A steel cabinet door must close against dust and small objects all round its edge. Datum: the cabinet's front outline, 400 wide and 600 high.
- The cabinet has a flat lip all round. It begins 11 in from the outline and is 8.2 wide, of which the inner 2.4 is the curve of a bend.
- With the door shut, the lip stands 4.2 from the door's inside face.
- The seal stays with the door, which hinges on one side and has two quarter-turn locks on the other.
- It should be squeezed by 25 to 40%: less may leak, more makes the locks stiff.
- Indoor plant room up to 40 °C; the door is opened a few times a year.
- One for each cabinet, 3,000 a year.

The gap sets the thickness. A 6 mm foam pressed to 4.2 is squeezed by 1.8, or 30%, and it stays within 25 to 40% for any gap from 4.5 down to 3.6.

The strip is 9 wide and centred on the lip, so it overlaps the lip's 8.2 by 0.4 on each side. That puts its outer edge 10.6 in from the outline, and the frame measures 378.8 x 578.8 outside.

I cut it as one frame from self-adhesive foam on a steel-rule die. Strips would waste less foam, but they leave joints, and a joint is where such a seal opens first. The corners are rounded 6 outside and 3 inside, which makes the foam wider across the diagonal than along the sides.

CAD program (FreeCAD, mm):

```python
"""Door gasket."""

import FreeCAD as App
import Part
from FreeCAD import Vector

WIDTH = 400
HEIGHT = 600
SHEET = 1.2
GUTTER = 18
LIP_EDGE = 11
DOOR_GASKET_W, DOOR_GASKET_T = 9, 6  # squeezed 30% by the lip


def rounded_box(w, h, t, r):
    box = Part.makeBox(w, h, t, Vector(-w / 2, -h / 2, 0))
    return box.makeFillet(r, [e for e in box.Edges if e.BoundBox.ZLength > t / 2])


inset = (GUTTER + SHEET + LIP_EDGE - DOOR_GASKET_W) / 2  # centred on the lip
gasket = rounded_box(WIDTH - 2 * inset, HEIGHT - 2 * inset, DOOR_GASKET_T, 6)
gasket = gasket.cut(
    rounded_box(WIDTH - 2 * (inset + DOOR_GASKET_W), HEIGHT - 2 * (inset + DOOR_GASKET_W), DOOR_GASKET_T, 3)
)

result = gasket
Part.show(result)
```
